Both ends of a powder tube that climbs at 60° need a piece that carries the screw's shaft seal and centres its bearing. It sits in a 128.3 mm hole in an 8 mm end plate; with the plate's inner face as datum, the tube (134 mm bore) begins there, a clean-out window starts 17 mm inside at the lower end, and the 25 mm shaft's 42 mm shoulder stands 20 mm inside, with a 6 mm root fillet at the upper end. From outside come a 25 x 40 x 7 mm lip seal and a 115 mm round bearing unit with a 70 x 6 mm spigot (hollow, 52 mm inside), a 7 mm flange and four M10 x 20 bolts on a 90 mm circle. Shaft, seal and tube must run true to each other under a 450 N chain pull, no pocket may hold food, and powder that passes the seal must not reach the bearing. 200 a year.

One piece of 304 bar does all the centring, so errors don't add up. It is turned and welded into the plate; then the seal's seat and the bearing's register are bored in line.

A 133.7 mm spigot enters the tube with 0.3 mm of play, helped by a 1 mm lead-in. It is 17 mm long, so it fills the tube up to the window's edge and stays 3 mm off the shoulder.

From inside, a 26 mm throat with a small guide cone shields the seal, which is pressed into a seat 40 mm wide and 8 mm deep. The cone also keeps the throat 0.4 mm off the shaft's fillet. The 70 mm register is 11 mm deep, and the bearing's spigot takes up 6. The remaining 5 mm hold a rubber disc and lead powder to a slot 30 mm wide on the underside. The slot reaches 61 mm from the centre, 3.5 mm past the bearing's flange.

The slot alone wouldn't keep powder off the bearing. At the lower end the bearing lies below the seal, and powder would drop straight into its hollow spigot. At the upper end the slot opens upward: powder has to climb its 11 mm depth, and would back up to the bearing instead. So each end gets a disc of 2 mm FKM rubber in the 5 mm space, 66 mm wide with a 23 mm bore, that grips the shaft, turns with it and wipes the end of the bearing's spigot. The bearing pushes the disc home as it is fitted. Its inner ring ends 1.7 mm short of the spigot's end, so the disc stays bent by that much and keeps touching the spigot. The upper slot still fills, and must be emptied whenever the seal is renewed.

The M10 threads are 16 mm deep for 13 mm of bolt and leave 9 mm of solid metal towards the food.

The model, in CadQuery:

```python
"""Seal boss. Welded into the end plate. Its spigot centres the plate in the tube and fills that up to the clean-out's sill; its cone guides the auger in.
The seal's seat and the bearing's register open outward and are bored in line after welding; the leak slot, for what passes the seal, is on the tube's underside (-Y).
A rubber disc on the shaft, between the register's floor and the bearing's spigot, keeps that off the bearing."""

from math import radians, sqrt, tan
import cadquery as cq

TUBE_R = 70
TUBE_WALL = 3
SILL = 17
END_T, BOSS_STEP, THROAT_D, THROAT_CONE = 8, 128, 26, 2
BOSS_FIT, BOSS_LEAD = 0.3, 1  # the seal boss is a spigot in the tube's bore
BOSS_D = 2 * (TUBE_R - TUBE_WALL) - BOSS_FIT
SEAL_D = 40
SEAL_SEAT = 8
SEAL_LEAD = 1
UNIT_PCD = 90
SPIGOT_D = 70
REGISTER_L, LEAK_W, LEAK_OUT, LEAK_R, UNIT_TAP = 11, 30, 61, 7, 16
UNIT_BOLTS, SEAL_Z = UNIT_PCD / sqrt(2), END_T - REGISTER_L - SEAL_SEAT


def turned(*profile):
    """A round piece from its half section (r, z)."""
    return cq.Workplane("XZ").polyline(profile).close().revolve(360, (0, 0, 0), (0, 1, 0))


throat, seat, floor = THROAT_D / 2, SEAL_D / 2, END_T - REGISTER_L
boss = turned((BOSS_STEP / 2, END_T), (BOSS_STEP / 2, 0), (BOSS_D / 2, 0), (BOSS_D / 2, BOSS_LEAD - SILL), (BOSS_D / 2 - BOSS_LEAD, -SILL),
              (throat + THROAT_CONE, -SILL), (throat, THROAT_CONE - SILL), (throat, SEAL_Z),
              (seat, SEAL_Z), (seat, floor - SEAL_LEAD), (seat + SEAL_LEAD * tan(radians(30)), floor), (SPIGOT_D / 2, floor), (SPIGOT_D / 2, END_T))
leak = (
    cq.Workplane("XY", origin=(0, -LEAK_OUT / 2, floor))
    .rect(LEAK_W, LEAK_OUT)
    .extrude(REGISTER_L)
    .edges("|Z")
    .fillet(LEAK_R)
)

result = (
    boss.cut(leak)
    .faces(">Z")
    .workplane(origin=(0, 0, END_T))
    .rarray(UNIT_BOLTS, UNIT_BOLTS, 2, 2)
    .hole(10, UNIT_TAP)
)
```
